Please close the top of a hollow lid knob. The knob's body ends in an upright round edge, 53 mm outside and 0.8 mm thick, of stainless 304; take the plane of that edge as the datum. The two must become one watertight piece, with no visible step after polishing.

The palm rests on this cap when the lid is lifted or pressed down, so it should feel rounded, take a firm push without denting, and let water run off. It may rise up to 10 mm above the datum. Nothing inside the knob reaches the datum.

The lid stands over steam and is washed by hand and left to soak. Yearly number: 50,000.

To vanish into the body, the cap takes the body's own material, thickness and diameter: stainless 304, 0.8 mm, 53 mm across. The edges butt with a 0.15 mm gap, are welded all round, and are then ground and polished as one.

The crown rises 5.5 mm. It is nearly flat in the middle and curves off on a 60 mm radius, which sheds water and is stiffer under the palm than a flat disc. At the outside a 2 mm bend turns the sheet down to the joint, so the hand meets a rounded corner and the weld lies on the side, where a polishing wheel reaches it.

It is a shallow shape, so one draw after blanking is enough, followed by a trim that leaves the edge square for welding.

The model, in FreeCAD:

```python
"""Knob cap; z = 0 is its own edge, 0.15 mm (the weld gap) above the datum."""

import math

import FreeCAD as App
import Part
from FreeCAD import Vector

GRAB_D = 53
GRAB_T = 0.8
GRAB_BEND = 2
CAP_H, CAP_R = 5.5, 60
RIM_H = 1.6  # height of the sharp corner at the rim, before its bend

# Slope of the cap between the two bends, and the centres of the bends
SLOPE = math.atan2(CAP_H - RIM_H, GRAB_D / 4)
CROWN = (GRAB_D / 4 - CAP_R * math.tan(SLOPE / 2), CAP_H - CAP_R)
RIM = (GRAB_D / 2 - GRAB_BEND, RIM_H - GRAB_BEND * math.tan((math.pi / 2 - SLOPE) / 2))


def on_bend(centre, radius, angle):
    """Point on a bend, at an angle from the vertical towards the rim."""
    return Vector(centre[0] + radius * math.sin(angle), 0, centre[1] + radius * math.cos(angle))


crown_mid = SLOPE / 2
rim_mid = (SLOPE + math.pi / 2) / 2
crown_in = CAP_R - GRAB_T
rim_in = GRAB_BEND - GRAB_T

# outer face, from the axis to the rim
o1 = Vector(0, 0, CAP_H)
o2 = Vector(CROWN[0], 0, CAP_H)
o3 = on_bend(CROWN, CAP_R, SLOPE)
o4 = on_bend(RIM, GRAB_BEND, SLOPE)
o5 = Vector(GRAB_D / 2, 0, RIM[1])
o6 = Vector(GRAB_D / 2, 0, 0)
# inner face, back to the axis
i1 = Vector(GRAB_D / 2 - GRAB_T, 0, 0)
i2 = Vector(GRAB_D / 2 - GRAB_T, 0, RIM[1])
i3 = on_bend(RIM, rim_in, SLOPE)
i4 = on_bend(CROWN, crown_in, SLOPE)
i5 = Vector(CROWN[0], 0, CAP_H - GRAB_T)
i6 = Vector(0, 0, CAP_H - GRAB_T)

profile = [
    Part.LineSegment(o1, o2),
    Part.Arc(o2, on_bend(CROWN, CAP_R, crown_mid), o3),
    Part.LineSegment(o3, o4),
    Part.Arc(o4, on_bend(RIM, GRAB_BEND, rim_mid), o5),
    Part.LineSegment(o5, o6),
    Part.LineSegment(o6, i1),
    Part.LineSegment(i1, i2),
    Part.Arc(i2, on_bend(RIM, rim_in, rim_mid), i3),
    Part.LineSegment(i3, i4),
    Part.Arc(i4, on_bend(CROWN, crown_in, crown_mid), i5),
    Part.LineSegment(i5, i6),
    Part.LineSegment(i6, o1),
]
face = Part.Face(Part.Wire([curve.toShape() for curve in profile]))

result = face.revolve(Vector(0, 0, 0), Vector(0, 0, 1), 360)
Part.show(result)
```
